We need a ring that does two jobs in a finger: it surrounds a 10 mm gearmotor, and it shuts the worm chamber next to it. The finger's section there is 14 mm wide, from y = -4.2 to 12.2, with the motor's axis at x = 0, y = 6.4. The housing above ends in a flat face. In that face, at x = 6.4, y = 8.2, opens the worm's chamber, 6.3 mm across with a case of 7.8 mm round it. A shim of 3 x 6 mm lies 1.1 mm inside the face, on the thrust bearing, and the ring must back it against 260 N. The next ring starts 3.5 mm below the face. Two M1.6 screws pass at x = ±5.3, y = 2.3, and a driver board slides in from +x between y = -2.9 and 0.7. Volume: 1,200 a year, greased, indoors.

Backing the bearing with the ring itself saves a separate cover and its screws, for which the 7.8 mm case has no room. The two stack screws clamp it.

The body follows the finger's section and is 3.5 mm high, milled from 7075-T6. A round ear, 7.8 mm across and 1.2 thick, lies over the worm's case. On it stands a peg, 6.2 mm across and 1.1 high, which enters the 6.3 mm chamber and reaches the shim. Over the bearing the metal is thus 2.3 mm thick where the ear stands out from the body, and 4.6 mm within the body.

The 10.03 mm motor bore runs through ring and peg and cuts the peg to a crescent, because the two axes are only 6.65 mm apart. The bore has a lead-in at its outer end. The board's slot is open to +x, so the board can go in after the finger is screwed together. The screw holes are 1.7 mm.

The part in CadQuery (millimetres):

```python
"""Swing ring."""

import cadquery as cq

GLUE_GAP = 0.03
LEAD_IN, EDGE = 0.3, 0.1  # on seats and shaft ends, and on thrust faces
THRUST_T = 1.5
SHIM = (3, 6, 0.2)  # DIN 988; chosen for each drive from 0.1 to 0.3, to leave the worm its end play
WHEEL_TEETH = 20

MODULE, WORM_D, MOTOR_D = 0.4, 4.8, 10
CENTRES = (WORM_D + MODULE * WHEEL_TEETH) / 2
CHAMBER_D = WORM_D + 2 * MODULE + 0.7

WIDTH = 14
PALMAR, DORSAL = -4.2, 12.2
PALMAR_R, DORSAL_R = 4, 5.5
CHANNEL_W, CHANNEL_H, CHANNEL_Y, CHANNEL_R = 9.5, 3.6, -1.1, 1.1  # the driver board lies against its closed side; the other is the slot for its flex
STACK_X, STACK_Y, STACK_HOLE = 5.3, 2.3, 1.7  # the two long screws of each stack
RING_H = 3.5  # two rings lie round each motor
SWING_WORM = (-CENTRES, 8.2)
SWING_CASE_R = 3.9
SWING_TOP = 10
GEAR_TOP = 7.2
SWING_SHIM = GEAR_TOP + THRUST_T
EAR_T, EAR_PEG, PEG_H = 1.2, CHAMBER_D - EDGE, SWING_TOP - SWING_SHIM - SHIM[2]

STACK = [(-STACK_X, STACK_Y), (STACK_X, STACK_Y)]


def motor_seat(depth):
    """Takes a motor or reducer; it opens at z = 0, with a lead-in."""
    r = (MOTOR_D + GLUE_GAP) / 2
    return (
        cq.Workplane("XZ")
        .polyline([(0, 0), (r + LEAD_IN, 0), (r, LEAD_IN), (r, depth), (0, depth)])
        .close()
        .revolve(360, (0, 0), (0, 1))
        .translate((0, CENTRES, 0))
    )


ring = (
    cq.Workplane("XY")
    .center(0, (PALMAR + DORSAL) / 2)
    .rect(WIDTH, DORSAL - PALMAR)
    .extrude(RING_H)
    .edges("|Z").edges("<Y").fillet(PALMAR_R)
    .edges("|Z").edges(">Y").fillet(DORSAL_R)
)

# closes the swing worm's chamber; its peg backs the thrust bearing
worm_at = (-SWING_WORM[0], SWING_WORM[1])
ear = (
    cq.Workplane("XY", origin=(*worm_at, RING_H - EAR_T))
    .circle(SWING_CASE_R)
    .extrude(EAR_T)
)
peg = (
    cq.Workplane("XY", origin=(*worm_at, RING_H))
    .circle(EAR_PEG / 2)
    .extrude(PEG_H)
)

# The board's room, open to one side
channel = (
    cq.Workplane("XY")
    .center((WIDTH - CHANNEL_W / 2) / 2, CHANNEL_Y)
    .rect(WIDTH + CHANNEL_W / 2, CHANNEL_H)
    .extrude(RING_H)
    .edges("|Z").fillet(CHANNEL_R)
)
screws = cq.Workplane("XY").pushPoints(STACK).circle(STACK_HOLE / 2).extrude(RING_H)

result = (
    ring.union(ear)
    .union(peg)
    .cut(motor_seat(RING_H + PEG_H))
    .cut(channel)
    .cut(screws)
)
```
